Each pole of a 30 A, 240 V switch has two fixed contacts facing each other 13 mm apart, and a sprung bridge that enters between them; three poles and 3,000 switches a year make 18,000 contacts. Counted from the middle of that gap on the moulded base's deck, an M4 terminal lies 47 mm out on each side, where a fuse clip or a duct finger is clamped on top, and the way there leads through a slot 14.4 mm wide. The bridge's legs press outward with 16 N each and come to rest touching 15 mm above the deck; at OFF their tips are 33.7 mm up and 4.8 mm from the middle, and there must be at least 8 mm of air to each contact, yet at least 5 mm of wipe. It works indoors and sees arcs at every opening.

This contact carries current from an upright sliding face to a flat terminal, so it is an L of 2 mm copper, stamped, bent and silver-plated. It is even about its centre line, so one shape, turned round, serves both sides of the gap.

The upright is 25 mm high. The leg touches it down to 15 mm, which gives 10 mm of wipe. At OFF the gap to the leg's tip is √(8.67² + 1.67²) = 8.8 mm; an upright 1 mm taller would bring it below 8 mm.

The foot points away from the gap and leads straight to the terminal. With the leg's full push at its top, the upright bends at 16 x 21 / (14 x 2² / 6) = 36 MPa.

The width of 14 mm passes the slot with 0.2 mm a side. Beside the 4.5 mm screw hole 19 mm² remains, so 30 A gives 1.6 A/mm².

CAD program (OpenSCAD, mm):

```openscad
// Prong. The one on the fuse clip's side, from the middle of the gap, with the deck at z = 0; turned round, it serves the duct finger's side.

$fn = 96;
eps = 0.01;

M4_CLEAR = 4.5;
PRONG_T = 2;
PRONG_W = 14;
PRONG_H = 25;
PRONG_GAP = 13;
PRONG_REACH = 47;

x = (PRONG_GAP + PRONG_T) / 2;
end = PRONG_REACH + PRONG_W / 2;

function arc(c, r, from, to, n = $fn / 4) =
    [for (i = [0 : n]) let (a = from + (to - from) * i / n) c + r * [cos(a), sin(a)]];

// Section of the bent strip; its inside radius is one thickness.
module strip(t) {
    bend = [x + 1.5 * t, 2 * t];
    polygon(concat(
        [[x - t / 2, PRONG_H]],
        arc(bend, 2 * t, 180, 270),
        [[end, 0], [end, t]],
        arc(bend, t, 270, 180),
        [[x + t / 2, PRONG_H]]
    ));
}

difference() {
    rotate([90, 0, 0])
        linear_extrude(PRONG_W, center = true)
            strip(PRONG_T);
    translate([PRONG_REACH, 0, -eps])
        cylinder(d = M4_CLEAR, h = PRONG_T + 2 * eps);
}
```
